A child presses this button on a toy robot's chest to work a switch behind it. Measured from the flat seat inside the chest, on the button's axis, the chest has a 13.4 mm hole whose outer skin lies 6 mm forward at the centre and leans back 15 degrees toward the top; round the hole a ring 15.6 mm across is sunk 0.6 mm into that skin; the seat is 16.4 mm across, and below the hole there is a keyway 1.9 mm wide and 2.8 mm deep, reaching from 5 to 8.9 mm below the axis. The switch's 3.5 mm plunger stands 3.5 mm behind the seat, needs 1.6 N and clicks after 0.25 mm, must not be loaded at rest, and 200,000 buttons are wanted a year.

The button goes in from behind, so a 16 mm flange, 1.2 mm thick, keeps it in the chest. Its 13 mm body leaves 0.2 mm all round in the hole.

The face is cut at 15 degrees to match the chest and stands 0.8 mm proud of the skin at the centre, and so 1.4 mm over the sunk ring. The whole stroke is 0.3 mm of free play plus 0.25 mm to the click, so a pressed button is still 0.25 mm proud. A sloping face looks wrong if it turns, so a 1.6 mm key runs in the keyway.

A central stem, 2.6 mm across at its tip, ends 3.2 mm behind the seat, 0.3 mm short of the plunger. The body round it is hollow, with a 1.3 mm side wall and a face about 1.5 mm thick, to keep the show face from sinking. A solid round stem would spoil this: with its draft it would be 2.9 mm thick where it meets the face, twice the face's own thickness, and would leave a sink mark in the middle. So the stem is a cross of two ribs, each 0.8 mm thick at the face, about half the face's thickness, and 0.5 mm at the tip. It is moulded in ABS and leaves the tool along its axis, with no slide.

CAD program (CadQuery, mm):

```python
"""Button. z = 0 is the chest's seat; z points forward out of the chest, y toward its top. The face leans with the chest, and a key keeps it upright."""

import math
import cadquery as cq

DRAFT = 1
BUTTON_D = 13
BUTTON_Y = -29.8
BUTTON_LEAN = 15
BUTTON_SEAT_Y = -23
BUTTON_FLANGE_D = 16
BUTTON_FLANGE_T = 1.2
BUTTON_PLAY = 0.3
BOARD_Y = -14.5
SWITCH_H = 5
sin, cos, tan = (lambda a, f=f: f(math.radians(a)) for f in (math.sin, math.cos, math.tan))


def post(d, h0, h1, draft):
    """A round post or hole, d across at h0, that widens toward h1 by its draft."""
    length = h1 - h0
    return cq.Workplane(obj=cq.Solid.makeCone(d / 2, d / 2 + length * tan(draft), length, cq.Vector(0, 0, h0)))


def button_face(inset=0):
    return cq.Plane(
        origin=(0, 0, BUTTON_SEAT_Y - BUTTON_Y - inset),
        xDir=(1, 0, 0),
        normal=(0, sin(BUTTON_LEAN), cos(BUTTON_LEAN)),
    )


def above_face(inset=0):
    return cq.Workplane(button_face(inset)).rect(40, 40).extrude(20)


r, stem = BUTTON_D / 2, BOARD_Y - SWITCH_H - BUTTON_PLAY - BUTTON_SEAT_Y

button = post(BUTTON_D, 0, 12, -DRAFT).cut(above_face()).faces(">Z").edges().fillet(0.8)
flange = cq.Workplane("XY").circle(BUTTON_FLANGE_D / 2).extrude(-BUTTON_FLANGE_T)
key = cq.Workplane("XY").center(0, -r - 0.1).rect(1.6, 2.2).extrude(2.4)
hollow = post(BUTTON_D - 2.6, -BUTTON_FLANGE_T, 12, -DRAFT).cut(above_face(1.5))
button = button.union(flange).union(key).cut(hollow)

# The stem is a cross, whose ribs are 0.8 thick at the face, so that the face doesn't sink
stem_l = stem + BUTTON_SEAT_Y - BUTTON_Y - 1
widening = stem_l * tan(DRAFT)
for a, b in ((1.3, 0.25), (0.25, 1.3)):
    rib = (
        cq.Workplane("XY", origin=(0, 0, -stem))
        .rect(2 * a, 2 * b)
        .workplane(offset=stem_l)
        .rect(2 * (a + widening), 2 * (b + widening))
        .loft(ruled=True)
    )
    button = button.union(rib)

result = button
```
